A robot's harness, 35 mm across, rises through the middle of its greased swing drive and twists half a turn each way. We need the fixed tube that keeps grease and cables apart.

Heights count from the base's web. The web is 16 thick and has a 90 H7 bore right through it, in a flat face 143 across, with six M6 threads on a 116 circle. The drive's hollow input, 100 bore, turns round the tube from 16 upward. A 90 mm lip seal in the turret runs on it between 168 and 180, at up to 30 rpm, and is lowered over its top during assembly. The turret's deck lies at 186 and may hold splashed water. A rubber gaiter of 91 bore, from 190 to 220, hangs over the tube's rim. There is no load beyond the seal's drag. 600 a year.

The tube has to seal at both ends and leave the harness room to twist. I turn it from C45 hollow bar and blacken it.

The outside is 90 mm, which suits the lip seal and leaves 5 mm to the turning input. An 80 mm bore leaves a 5 mm wall and ample space round the 35 mm bundle; its edges are broken by 1 mm to spare the cables.

A 16 mm spigot centres the tube in the web. It carries a groove for a 2 mm O-ring, which keeps the grease in. The flange is 134 across and only 6 thick: with 6 mm screw heads on it, 4 mm remain below the input.

The rim stands at 210, 24 above the deck, clear of standing water. Its outer edge is a 20° ramp, 6 long, so that the seal's lip opens over it and doesn't fold. From 165 up to the ramp the outside is plunge-ground to Ra 0.2 to 0.8 before blackening, since the spiral that turning leaves would let grease creep past the lip.

The model, in build123d:

```python
"""Cable tube."""

import math
from collections import namedtuple
from functools import cache
from build123d import *

STOCK = 3                   # on the machined faces of castings
LEAD = 0.5                  # lead-in chamfer
RAMP = 20                   # degrees, on the lead-ins of seals, and of bearings that go in blind
FIT = 0.02                  # play of a spigot in its H7 seat
CLEAR = {3: 3.4, 4: 4.5, 5: 5.5, 6: 6.6, 8: 9, 10: 11, 12: 13.5, 14: 15.5, 16: 17.5, 20: 22}
CUT = Mode.SUBTRACT


def polar(radius, angle, at=(0, 0)):
    return (at[0] + radius * math.cos(math.radians(angle)), at[1] + radius * math.sin(math.radians(angle)))


def ring(circle, angles, at=(0, 0)):
    return [polar(circle / 2, a, at) for a in angles]


def plane(side, level, at=(0, 0)):
    """The face that looks toward side, at that coordinate. at: (y, z), (x, z) or (x, y)."""
    k = "XYZ".index(side[1])
    origin, normal = list(at), [0, 0, 0]
    origin.insert(k, level)
    normal[k] = int(side[0] + "1")
    return Plane(tuple(origin), x_dir=(0, 1, 0) if k == 0 else (1, 0, 0), z_dir=tuple(normal))


def outline(corners, on=Plane.XY):
    """A face through corners (u, v) or (u, v, radius)."""
    if sum(a[0] * b[1] - a[1] * b[0] for a, b in zip(corners, [*corners[1:], corners[0]])) < 0:
        corners = corners[::-1]
    face = Face(Wire.make_polygon([c[:2] for c in corners]))
    for u, v, radius in (c for c in corners if len(c) == 3 and c[2]):
        face = face.fillet_2d(radius, [face.vertices().sort_by_distance((u, v, 0))[0]])
    return on * face


def rect(u0, u1, v0, v1, radius=0):
    return [(u0, v0, radius), (u1, v0, radius), (u1, v1, radius), (u0, v1, radius)]


def section(axis, level, corners):
    return outline(corners, plane({"X": "+X", "Y": "-Y", "Z": "+Z"}[axis], level))


def prism(axis, start, end, corners):
    return Solid.extrude(section(axis, start, corners), plane("+" + axis, 0).z_dir * (end - start))


def spun(axis, corners, at=(0, 0)):
    """A body of revolution through corners (radius, level) or (radius, level, fillet)."""
    return plane("+" + axis, 0, at) * Solid.revolve(outline(corners, Plane.XZ), 360, Axis.Z)


def stepped(start, outside, inside=(), lead=LEAD):
    """The half section of a turned piece. Steps are (diameter, up to); every outside corner has a lead-in."""
    def side(steps):
        levels = [start, *(z for _, z in steps)]
        return [p for (d, z), z0 in zip(steps, levels) for p in ((d / 2, z0), (d / 2, z))]
    return broken(side(outside) + side(inside or [(0, outside[-1][1])])[::-1], lead)


def broken(corners, lead=LEAD):
    out = []
    for a, b, c in zip([corners[-1], *corners], corners, [*corners[1:], corners[0]]):
        p, q = Vector(b) - Vector(a), Vector(c) - Vector(b)
        size = min(lead, 0.4 * p.length, 0.4 * q.length)
        if lead and b[0] and min(p.length, q.length) > 1.3 and p.normalized().cross(q.normalized()).Z > 0.99:
            out += [tuple(Vector(b) - p.normalized() * size)[:2], tuple(Vector(b) + q.normalized() * size)[:2]]
        else:
            out.append(b)
    return out


def flare(length):
    return length * math.tan(math.radians(RAMP))


def ramped(profile, d, level, length):
    """The half section with a ramp for a seal's lip, in place of the edge break where the journal d ends at level. It runs toward +z, or back if length is negative."""
    first, last = (k for k, (r, z) in enumerate(profile) if math.hypot(r - d / 2, z - level) < 1.1)
    ramp = [(d / 2 - flare(abs(length)), level), (d / 2, level + length)]
    return [*profile[:first], *(ramp if length > 0 else ramp[::-1]), *profile[last + 1:]]


def half_section(corners):
    return outline(corners, Plane.XZ)


def groove(inner, outer, start, end):
    return spun("Z", rect(inner / 2, outer / 2, start, end))


Seat = namedtuple("Seat", "name side level d depth cored at fit over ramp", defaults=(0, 0, (0, 0), False, STOCK, 0))
Flat = namedtuple("Flat", "name side level u0 u1 v0 v1 over corner", defaults=(STOCK, 9))
Gland = namedtuple("Gland", "name side level d width depth at")
Holes = namedtuple("Holes", "name side level spots d depth thread pitch sunk ream over", defaults=(0, 0, None, False, 0))


def drilled(name, side, level, spots, size, depth, sunk=None, over=0):
    """Clearance holes. sunk: a counterbore (diameter, depth)."""
    return Holes(name, side, level, spots, CLEAR[size], depth, sunk=sunk, over=over)


def cutters(feature):
    """The room that a machined feature takes away."""
    f = feature
    if isinstance(f, Flat):
        return [prism(f.side[1], f.level, f.level + int(f.side[0] + "1") * (f.over + 1), rect(f.u0, f.u1, f.v0, f.v1, f.corner))]
    if isinstance(f, Gland):
        return [plane(f.side, f.level, f.at) * groove(f.d - f.width, f.d + f.width, -f.depth, 1)]
    if isinstance(f, Seat):
        r, top = f.d / 2, f.over + 1
        lead, rim = (f.ramp, r + flare(f.ramp)) if f.ramp else (LEAD, r + LEAD)
        mouth = [(r, -lead), (rim, 0), (rim, 0.2), (0, 0.2)] if f.fit else [(r, top), (0, top)]
        return [plane(f.side, f.level, f.at) * spun("Z", [(0, -f.depth), (r, -f.depth), *mouth])]
    r, top = (f.d - f.pitch) / 2, f.over + 0.5
    corners = [(0, -f.depth - 0.6 * r), (r, -f.depth)]
    if f.thread:
        corners += [(r, -f.thread), (f.d / 2, -f.thread)]
    if f.sunk:
        corners += [(f.d / 2, -f.sunk[1]), (f.sunk[0] / 2, -f.sunk[1])]
    hole = spun("Z", [*corners, (corners[-1][0], top), (0, top)])
    return [plane(f.side, f.level, at) * hole for at in f.spots]


def turned(corners, features=()):
    with BuildPart() as piece:
        revolve(half_section(corners), Axis.Z)
        for feature in features:
            add(cutters(feature), mode=CUT)
    return piece.part


Seal = namedtuple("Seal", "part d level way cord")
BASE_WEB = 166
TUBE_SPOTS = ring(116, range(0, 360, 60))
DECK = 352


def grooved(profile, seal):
    """The half section with the groove for a 2 mm O-ring in its spigot."""
    k = next(k for k, (_, z) in enumerate(profile) if z > seal.level)
    rim, floor, start = profile[k][0], seal.d / 2 - 0.8 * seal.cord, seal.level - 1.3
    return [*profile[:k], (rim, start), (floor, start), (floor, start + 2.65), (rim, start + 2.65), *profile[k:]]


TUBE_SEAL = Seal("tube", 90, -7, 0, 2)
TUBE_TOP = DECK + 24  # its rim stands clear of water on the deck
CABLE_TUBE = grooved(ramped(stepped(-16, [(90 - FIT, 0), (134, 6), (90, TUBE_TOP - BASE_WEB)], [(80, TUBE_TOP - BASE_WEB)], 1), 90, TUBE_TOP - BASE_WEB, -6), TUBE_SEAL)
CABLE_TUBE_HOLES = drilled("flange screws", "+Z", 6, TUBE_SPOTS, 6, 7)


@cache
def make_cable_tube():
    return turned(CABLE_TUBE, [CABLE_TUBE_HOLES])


result = make_cable_tube()
```
